Two rockers, one on each side of a mobile robot, carry its drive wheels and swing on a common axis through the chassis. The part wanted is what they swing on. x counts from the robot's middle.

- Chassis: two 4 mm steel legs with 16 mm reamed holes, outer faces at x ±120.
- Rockers: polymer bushes of 16 mm bore, with their outer flange faces at x ±161 and ±202.
- Spacers: a loose tube between each leg and its rocker, 22 mm outside and 16.5 mm bore, from x ±120 to ±160.8. It keeps the rocker from sliding inward.
- Each rocker loads its bushes with up to 500 N, centred at x ±181.5, and swings 3.5 degrees each way.
- Both wheels must stay parallel.
- On the bench, each rocker must slide on and off from its own side, without work on the other one.
- Overall length with whatever holds the rockers on: 430 mm at most.
- Yearly need: 200.

Two stub axles would each need aligning. One bar through both legs gives the rockers the same axis, so I use a single C45 bar, 404.4 mm long.

The load acts 61.5 mm outside the leg: 500 x 61.5 = 30.8 N m, and 77 MPa in a 16 mm bar. Bright C45 carries that without heat treatment.

The bar is ground to 15.96 mm, so it slides through legs and bushes. It has no shoulders or grooves, and can be pushed in from either side. Each end is tapped M6, 18 mm deep, for a screw and a large washer. The ends stand 0.2 mm beyond the bush flanges: the washer clamps on the axle and leaves the rocker free to swing. The bar turns freely in legs and bushes. With nothing to hold it by, a key at one end would spin it, and a second key at the other end might loosen that rocker's screw instead. So it has two flats at its middle, 13 mm across and 10 mm long, for a spanner: with the bar held there, one screw releases one rocker. The bending stress at the flats is 100 MPa at most, which bright C45 still carries. A 1 mm chamfer at each end keeps the edge from scraping the bushes on the way in.

CAD program (build123d, mm):

```python
"""Pivot axle. Passes through both chassis legs and both rockers, and so keeps the two wheels parallel.

It is drawn along z, which is the brief's x; z = 0 is the robot's middle.
"""

from build123d import *

HOUSING_X = 201
PIVOT_D = 16
PIVOT_PLAY = 0.2
PIVOT_TAP = 18
PIVOT_FLATS = (13, 10)  # across and along the axle; a spanner holds it there while an end screw is turned
THREAD = {3: 0.5, 4: 0.7, 5: 0.8, 6: 1, 8: 1.25, 12: 1}
SIDES = (1, -1)


def outline(points, radius=0, plane=Plane.XY):
    """A polygon; a corner's third number is a radius of its own."""
    with BuildSketch() as s:
        Polygon(*[p[:2] for p in points], align=None)
        for x, y, *own in points:
            if r := own[0] if own else radius:
                fillet(s.vertices().sort_by_distance((x, y, 0))[0], r)
    face = s.face()
    return plane * (face if face.normal_at().Z > 0 else -face)


def half_section(points):
    """(radius, z) corners of a turned piece."""
    return outline(points, plane=Plane.XZ)


def holes(d, at, plane=Plane.XY, depth=None):
    with Locations(plane), Locations(*at):
        Hole(d / 2, depth)


def blind_taps(d, depth, at, plane):
    """Threads that go in from the plane, drilled three pitches deeper."""
    holes(d, at, plane, depth)
    holes(d - THREAD[d], at, plane, depth + 3 * THREAD[d])


def stepped(steps, start=0.0, hole=0.0, edge=0.5):
    """The half section of a turned piece from (diameter, end) steps, its two ends chamfered."""
    points, z = [], start
    for d, end in steps:
        points += [(d / 2, z), (d / 2, end)]
        z = end
    (r0, z0), (r1, z1), r = points[0], points[-1], hole / 2
    outside = [(r0 - edge, z0), (r0, z0 + edge), *points[1:-1], (r1, z1 - edge), (r1 - edge, z1)]
    return outside + ([(r + edge, z1), (r, z1 - edge), (r, z0 + edge), (r + edge, z0)] if hole else [(0, z1), (0, z0)])


PIVOT_END = HOUSING_X + 1 + PIVOT_PLAY
PIVOT_SEAT = (PIVOT_D - 0.04, -PIVOT_END, PIVOT_END)


def pivot_axle_section():
    return stepped([(PIVOT_SEAT[0], PIVOT_END)], -PIVOT_END, edge=1)


with BuildPart() as p:
    revolve(half_section(pivot_axle_section()), Axis.Z)
    for s in SIDES:
        blind_taps(6, PIVOT_TAP, [(0, 0)], Plane.XY.offset(s * PIVOT_END))
        with Locations((s * (PIVOT_FLATS[0] + PIVOT_D) / 2, 0, 0)):
            Box(PIVOT_D, PIVOT_D, PIVOT_FLATS[1], mode=Mode.SUBTRACT)

result = p.part
```
